A micro servo needs an upper cover that closes the gear room, steadies the output and mounts the whole. Heights are from its seam, x from its centre toward the motor. The case below is 20 × 8.2 mm, with four 0.9 mm holes, 2.3 deep, 18 × 6.2 mm apart. The output gear at x = -5.9 is 6.65 mm across up to 6.37, with a 4.19 mm collar above that passes out. A 3.15 mm pinion at x = -1.6 also ends at 6.37, on a 0.8 mm pin that ends at 7.45. At x = 2.6 a gear ends at 3.57 and its 0.6 mm pin at 4.65. Other wheels reach 3.35 mm from the pins, up to 3.25. The mounting plate lies at height 0, with M2 screws 24.4 mm apart. At stall the collar pushes sideways with 29 N, the longer pin with 28 N, and a pushrod with 8.8 N at 9.05. 200,000 are made yearly.

I mould it in PA6 with 0.6 mm walls. One core forms the gear room, the output's bore and both pin sockets, so they stay in line.

Only the output gear and the pinion beside it need full height. A round turret, 8.1 mm outside, and a 4.55 mm nose cover them; the deck stays at 4.3 mm and slopes down over the motor.

The output's bore is moulded small and reamed to 4.25 mm, for 0.06 mm of play. Raised thrust faces stand 0.03 mm above the gears. The pin sockets go 1 mm into a 0.6 mm roof, so a 0.7 mm boss stands over each. The longer pin's socket is the weak point: 28 N on 0.8 × 0.8 mm is 44 MPa, close to what damp nylon stands.

The ears are 1 mm thick with 2.2 mm holes and a 0.3 mm cove at the root. A sideways pushrod load twists them to about 17 MPa. Four hexagon pegs, 1.9 mm long, crush into the case.

The model, in CadQuery:

```python
"""Top cover. Origin on the upper seam."""

import math
import cadquery as cq

BODY_L, BODY_W, BODY_H = 20, 8.2, 16.3
UPPER_SEAM = 12
CORNER_R = 0.8
EDGE_R = 0.3
ROOT_R = 0.2
WALL = 0.6
DRAFT = 0.5
FEATURE_DRAFT = 1
SLOPE_X, SLOPE_ANGLE = 5.7, 16  # the cover falls away over the motor
TURRET_D, TURRET_TOP = 8.1, 19.1
NOSE_D = 4.55  # small turret over the last pinion
BOSS_D, BOSS_H, BOSS_R = 2, 0.7, 0.2
DIMPLE_AT, DIMPLE_D, DIMPLE_DEPTH = (1.6, -1.8), 1.3, 0.1
GUIDE_W, GUIDE_Y = 0.6, 3  # ribs in the cover, between the two rows of wheels
EAR_SPAN, EAR_SHOULDERS, EAR_W, EAR_T = 28.4, 24, 7.8, 1
EAR_CORNER_R, EAR_EDGE_R, EAR_ROOT_R = 1, 0.15, 0.3
EAR_PITCH, EAR_HOLE_D = 24.4, 2.2  # for M2 screws (ISO 273, fine)
PEG_INSET, PEG_HOLE_D, PEG_CHAMFER = 1, 0.9, 0.15
UPPER_PEG_L = 1.9
POST_R = 0.85
PEG_GRID = (BODY_L - 2 * PEG_INSET, BODY_W - 2 * PEG_INSET, 2, 2)
CRUSH = 0.1
PIN_SLIP = 0.01
LEAD_IN, SEAT_LEAD_IN = 0.1, 0.15
PAD_H, PAD_D = 0.1, 1.5  # raised thrust faces, which keep the ends of the teeth clear
OUTPUT_X = -(BODY_L - BODY_W) / 2
PIN_A_X = OUTPUT_X + 4.3
PIN_B_X = PIN_A_X + 4.2
COVER_CEILING, TURRET_CEILING = BODY_H - WALL, TURRET_TOP - WALL
PIN_A_D = 0.8
PIN_B_D = 0.6
PIN_SOCKET = 1
THRUST_D = 5.2  # ring under the turret's top
JOURNAL_D = 4.25


def lean(height, angle=DRAFT):
    return height * math.tan(math.radians(angle))


def room_outline(inset):
    """The inside of the case, drawn in by inset, with a post for a peg in each corner."""
    return (
        cq.Sketch()
        .rect(BODY_L - 2 * (WALL + inset), BODY_W - 2 * (WALL + inset))
        .rarray(*PEG_GRID)
        .circle(POST_R + inset, mode="s")
        .reset()
        .clean()
        .vertices(">X or <X or >Y or <Y")
        .fillet(EDGE_R - inset)
    )


def under_slope(drop):
    """All that lies above the cover's sloping end, lowered by drop."""
    run, top = BODY_L / 2 - SLOPE_X + 1, BODY_H - UPPER_SEAM - drop
    return (
        cq.Workplane("XZ")
        .polyline([
            (SLOPE_X - 1, top + lean(1, SLOPE_ANGLE)),
            (SLOPE_X + run, top - lean(run, SLOPE_ANGLE)),
            (SLOPE_X + run, top + lean(1, SLOPE_ANGLE)),
        ])
        .close()
        .extrude(BODY_W, both=True)
    )


def cover_room():
    """The gear room under the top cover, from the upper seam."""
    ceiling = COVER_CEILING - UPPER_SEAM
    room = (
        cq.Workplane("XY")
        .placeSketch(room_outline(0), room_outline(lean(ceiling)).moved(cq.Location((0, 0, ceiling))))
        .loft(ruled=True)
        .cut(under_slope(WALL / math.cos(math.radians(SLOPE_ANGLE))))
        .edges()
        .filter(lambda e: e.BoundingBox().zmin > ceiling / 2)
        .fillet(ROOT_R)
    )
    # The ribs hang from the ceiling and narrow downwards
    guide = (
        cq.Workplane("XY")
        .sketch()
        .rect(GUIDE_W, BODY_W / 2 - GUIDE_Y)
        .vertices()
        .fillet(ROOT_R)
        .finalize()
        .extrude(ceiling, taper=DRAFT)
        .rotate((0, 0, 0), (1, 0, 0), 180)
    )
    for way in (-1, 1):
        room = room.cut(guide.translate(((PIN_A_X + PIN_B_X) / 2, way * (GUIDE_Y + BODY_W / 2) / 2, ceiling)))
    return room.union(turrets(ceiling - ROOT_R, TURRET_CEILING - COVER_CEILING + ROOT_R, inside=True))


def turrets(z, height, inside=False):
    """The round turret over the output gear and its nose over the last pinion, or the room inside them."""
    radius, width, edge = (TURRET_D / 2 - WALL, NOSE_D - 2 * WALL, LEAD_IN) if inside else (TURRET_D / 2, NOSE_D, EDGE_R)
    nose = (
        cq.Workplane("XY", origin=((OUTPUT_X + PIN_A_X) / 2, 0, z))
        .slot2D(PIN_A_X - OUTPUT_X + width, width)
        .extrude(height, taper=DRAFT)
        .faces(">Z")
        .edges()
        .fillet(edge)
    )
    turret = (
        cq.Workplane("XY", origin=(OUTPUT_X, 0, z))
        .circle(radius)
        .extrude(height, taper=DRAFT)
        .faces(">Z")
        .edges()
        .fillet(edge)
    )
    return turret.union(nose)


def ear_outline(inset):
    """Straight flanks, and an arc across each end, drawn in by inset."""
    rise = (EAR_SPAN - EAR_SHOULDERS) / 2
    end_r = (EAR_W ** 2 / 4 + rise ** 2) / (2 * rise)
    return (
        cq.Sketch()
        .slot(EAR_SPAN - 2 * end_r, 2 * (end_r - inset))
        .rect(2 * EAR_SPAN, EAR_W - 2 * inset, mode="i")
        .reset()
        .vertices(">Y or <Y")
        .fillet(EAR_CORNER_R - inset)
    )


def ears():
    """Both mounting ears as one plate."""
    return (
        cq.Workplane("XY")
        .placeSketch(ear_outline(0), ear_outline(lean(EAR_T, FEATURE_DRAFT)).moved(cq.Location((0, 0, EAR_T))))
        .loft(ruled=True)
        .faces(">Z")
        .edges()
        .fillet(EAR_EDGE_R)
    )


def ear_roots():
    """The cove between each ear and the end wall."""
    wall = BODY_L / 2 - lean(EAR_T + EAR_ROOT_R)
    r = EAR_ROOT_R
    middle = r * (1 - math.sqrt(0.5))
    return (
        cq.Workplane("XZ", origin=(wall, 0, EAR_T))
        .moveTo(-r, -r)
        .lineTo(r, -r)
        .lineTo(r, 0)
        .threePointArc((middle, middle), (0, r))
        .lineTo(-r, r)
        .close()
        .extrude(BODY_W / 2 - CORNER_R, both=True)
        .mirror("YZ", union=True)
    )


def pegs(length):
    """A hexagon peg in each corner, standing down from the seam by length."""
    return (
        cq.Workplane("XY")
        .rarray(*PEG_GRID)
        .polygon(6, PEG_HOLE_D + CRUSH)
        .extrude(-length)
        .faces("<Z")
        .edges()
        .chamfer(PEG_CHAMFER)
    )


deck, turret = BODY_H - UPPER_SEAM, TURRET_TOP - UPPER_SEAM
cover = (
    cq.Workplane("XY")
    .sketch()
    .rect(BODY_L, BODY_W)
    .vertices()
    .fillet(CORNER_R)
    .finalize()
    .extrude(deck, taper=DRAFT)
    .cut(under_slope(0))
    .edges()
    .filter(lambda e: e.BoundingBox().zmin > deck / 2 and not (e.Length() > BODY_W / 2 and abs(e.Center().x - SLOPE_X) < 0.01))
    .fillet(EDGE_R)
    .union(turrets(deck - EDGE_R, turret - deck + EDGE_R))
)
for x, z in ((PIN_A_X, turret), (PIN_B_X, deck)):
    boss = (
        cq.Workplane("XY", origin=(x, 0, z))
        .circle(BOSS_D / 2)
        .extrude(BOSS_H, taper=FEATURE_DRAFT)
        .faces(">Z")
        .edges()
        .fillet(BOSS_R)
    )
    cover = cover.union(boss)
cover = cover.union(ears()).union(ear_roots())
cover = cover.cut(
    cq.Workplane("XY")
    .pushPoints([(-EAR_PITCH / 2, 0), (EAR_PITCH / 2, 0)])
    .circle(EAR_HOLE_D / 2)
    .extrude(EAR_T)
)
cover = cover.cut(cover_room())
# Upper journal of the output and sockets of the gear pins, each in a raised thrust face
for x, z, pad, bore, depth in (
        (OUTPUT_X, turret, THRUST_D, JOURNAL_D, WALL),
        (PIN_A_X, turret, PAD_D, PIN_A_D + PIN_SLIP, PIN_SOCKET),
        (PIN_B_X, deck, PAD_D, PIN_B_D + PIN_SLIP, PIN_SOCKET)):
    seat = cq.Vector(x, 0, z - WALL - PAD_H)
    cover = (
        cover
        .union(cq.Workplane(obj=cq.Solid.makeCone(pad / 2, pad / 2 + PAD_H, PAD_H, seat)))
        .cut(cq.Workplane(obj=cq.Solid.makeCylinder(bore / 2, PAD_H + depth, seat)))
        .cut(cq.Workplane(obj=cq.Solid.makeCone(bore / 2 + SEAT_LEAD_IN, bore / 2, SEAT_LEAD_IN, seat)))
    )
dimple = cq.Solid.makeCone(
    DIMPLE_D / 2 - DIMPLE_DEPTH, DIMPLE_D / 2, DIMPLE_DEPTH, cq.Vector(*DIMPLE_AT, deck - DIMPLE_DEPTH)
)
cover = cover.cut(cq.Workplane(obj=dimple))
cover = cover.union(pegs(UPPER_PEG_L))

result = cover
```
